Operators set a heat press's pressure by hand, with the press open, by turning a screw through this grip. It sits on a steel hub whose 22 mm collar is 10 mm high; above the collar a knurled neck, 18 mm in diameter, rises another 10 mm. Allow 5 Nm from a strong hand. When the press is shut, a magnet and a cross plate come within 37 mm of the hub's axis. Some heat creeps up the screw from a platen at up to 225 °C, and the grip must stay hard and comfortable to hold. Production is 2,000 a year.

Fingers need something to push against, and the part must not soften with heat. I choose bakelite, pressed round the steel neck in the mould. The knurl then carries the torque: 5 Nm over a neck 18 mm across and 10 mm long is about 1 MPa of shear.

The grip is 46 mm across, well inside the 37 mm radius available. Six scallops of 7 mm radius leave six lobes for the fingers. At the bottom of a scallop there is still 10 mm of bakelite outside the neck.

It is 14 mm thick, starts on top of the collar, and closes over the neck with 4 mm. The sides narrow upwards with 1.5° of draft, so that it leaves the mould collar end first. The lobes are rounded to 2.5 mm and the top edge to 2 mm, for the hand and for the moulding.

The model, in CadQuery:

```python
"""Knob."""

import cadquery as cq

DRAFT = 1.5
KNOB_D, KNOB_T, KNOB_HUB, KNOB_LOBES = 46, 14, (22, 10), 6
KNOB_NECK = (18, 20)  # diameter and top of the hub's knurled neck

star = (
    cq.Sketch()
    .circle(KNOB_D / 2)
    .parray(KNOB_D / 2 + 3, 0, 360, KNOB_LOBES)
    .circle(7, mode="s")
    .reset()
    .vertices()
    .fillet(2.5)
)

neck = cq.Workplane("XY").circle(KNOB_NECK[0] / 2).extrude(KNOB_NECK[1])

knob = (
    cq.Workplane("XY", origin=(0, 0, KNOB_HUB[1]))
    .placeSketch(star)
    .extrude(KNOB_T, taper=DRAFT)
    .faces(">Z")
    .edges()
    .fillet(2)
    .cut(neck)
    .edges(cq.selectors.NearestToPointSelector((0, 0, KNOB_HUB[1])))
    .fillet(0.4)
)

result = knob
```
